- The rear bearing of a hand-turned socket hub in a spring-driven switch mechanism.
- Seat: a reamed 20 mm hole in a 3 mm galvanised steel plate. Datum: the plate's rear face.
- Hub journal: steel, 15.9 mm, turning 135° each way.
- A steel disc turns on the same journal. Its rear face is 19.5 mm in front of the datum, and it must be kept from moving back.
- Load: a spring strut presses on the hub with up to 1,920 N, 60 mm from the front bearing, with 162 mm between bearings: 1,920 × 60 / 162 ≈ 710 N here. The disc, thrown with 29 N m on a 48 mm arm, adds up to 600 N: 1,310 N in all.
- Room: other links pass 14 mm from the axis.
- Indoors, −5 to 40 °C, greased at assembly, 1,000 operations.
- 6,000 a year.

A journal running in the plate itself would bear on a 3 mm edge: 1,310 / (16 × 3) ≈ 27 MPa on zinc and sheet steel. The bush spreads the load over 19.4 mm, so the pressure falls to 1,310 / (16 × 19.4) ≈ 4.2 MPa. CuSn12 bronze runs well against steel with little grease.

The bore is 16 mm, 0.1 mm over the journal. The rear 3 mm are turned to 20.05 mm and pressed into the plate. In front of it the body grows to 22 mm. That step gives a ledge of 1 mm, which sets the depth and stops the disc from pushing the bush out backward. At 11 mm radius the body stays 3 mm clear of the passing links.

The front end stands 0.1 mm short of the disc and serves as its thrust face, so no separate spacer is needed. Bore and outside are finished in one chucking, which keeps that face square to the journal.

CAD program (build123d, mm):

```python
"""Hub bush."""

from build123d import *

PLATE_T = 3
REAR_PLATE_Y = 339
THROW_Y = 319.5
JOURNAL_D = 16


def outline(points, radius=0):
    """A polygon with rounded corners; a point's third number is its own radius."""
    with BuildSketch() as sketch:
        Polygon(*[p[:2] for p in points], align=None)
        for p in points:
            if r := (p[2] if len(p) > 2 else radius):
                fillet(sketch.vertices().sort_by_distance((*p[:2], 0))[0], r)
    return sketch.sketch


def turned(profile, mode=Mode.ADD):
    """Revolves (radius, z) points about z."""
    revolve(Plane.XZ * outline(profile), Axis.Z, mode=mode)


def stepped(*steps, bore=0, start=0, lead=0):
    """Revolves a shaft of (diameter, z at which it ends) steps; lead chamfers both ends."""
    ends = [start, *(z for _, z in steps)]
    (r0, z0), *between_ends, (r1, z1) = points = [(d / 2, z) for (d, _), pair in zip(steps, zip(ends, ends[1:])) for z in pair]
    if lead:
        points = [(r0 - lead, z0), (r0, z0 + lead), *between_ends, (r1, z1 - lead), (r1 - lead, z1)]
    turned([(bore / 2, z0), *points, (bore / 2, z1)])


thrust_y = THROW_Y

with BuildPart() as bush:
    stepped((20.05, PLATE_T), (22, REAR_PLATE_Y - thrust_y - 0.1), bore=JOURNAL_D, lead=0.3)

result = bush.part
```
